A balancing cylinder pulls on a robot's arm through one bearing between two cast ears. This is the pin through them. It should go in from the right only and come out again for service; behind the left ear there is no access.

Zero is the middle of the bearing, positive to the right.

- Bearing: bore 45 mm, 40 wide, from −20 to 20.
- Right ear: from 29.5 to a machined face at 72, 88 mm across, with four M8 threads on a 66 circle at 45°.
- Left ear: bore from −29.5 to a blind end at −63.
- Both ears are bored 45 in one pass.

Load is 34 kN across the pin, 54 kN at the burst pressure, always a pull. The arm rocks 135°, and the pin must not turn in the ears. 1,500 pieces a year.

The pin is a beam on two ears, loaded in the middle. With supports at the ears' middles and the pull spread over the bearing's 40 mm, 34 kN bends it with 650 N m. On a diameter of 45 that is 73 MPa, and 115 at 54 kN. Turned 42CrMo4 carries this with a wide margin against fatigue.

The diameter is 44.98 over the whole length, so the pin slides through ears and bearing by hand and needs no press on site. It ends at −61, 2 mm short of the blind end, so the flange always seats first.

As the left side can't be reached, everything that holds it is on the right: a flange 84 mm across and 6 thick, in one piece with the pin, with four 9 mm holes. The screws keep it from turning and from creeping out. A 1 mm lead-in helps it into the far ear.

With a plain flange there would be nothing to draw the pin out by: the flange lies flat on the ear, and the far end can't be pushed. Once rusted in, the pin would stay there. So the flange has two M8 threads right through, on the 66 circle at 0° and 180°, midway between the screws. The cylinder pulls with 24 kN even when the arm stands upright, where it pulls least, so the arm is put there and the oil let off before any screw is touched. With the four screws out, two of them are turned into these threads, press on the ear's machined face and jack the pin loose. The screws are 20 long, so they lift the flange 14 mm off the ear, and a lever then fits behind it.

CAD program (OpenSCAD, mm):

```openscad
// Crank pin.

$fn = 180;

CLEARANCE = 9;  // M8, ISO 273
EAR_WIDTH = 148;
PIVOT_D = 45;
EAR_FACE = EAR_WIDTH / 2 - 2;

pin_d = PIVOT_D - 0.02;
pin_start = 13 - EAR_WIDTH / 2;
flange_d = 84;
flange_end = EAR_FACE + 6;
edge = 1;
hole_circle_r = 33;
jack_d = 8;
eps = 1;

// The turned outside, with a lead-in on each edge that stands out.
module turned() {
    rotate_extrude()
        polygon([
            [0, pin_start],
            [pin_d / 2 - edge, pin_start],
            [pin_d / 2, pin_start + edge],
            [pin_d / 2, EAR_FACE],
            [flange_d / 2 - edge, EAR_FACE],
            [flange_d / 2, EAR_FACE + edge],
            [flange_d / 2, flange_end - edge],
            [flange_d / 2 - edge, flange_end],
            [0, flange_end]
        ]);
}

// Holes right through the flange.
module flange_holes(d, angles) {
    for (a = angles)
        rotate([0, 0, a])
            translate([hole_circle_r, 0, EAR_FACE - eps])
                cylinder(d = d, h = flange_end - EAR_FACE + 2 * eps);
}

difference() {
    turned();

    // screws
    flange_holes(CLEARANCE, [45, 135, 225, 315]);

    // jacking threads: M8, right through: two of the screws push the pin out here
    flange_holes(jack_d, [0, 180]);
}
```
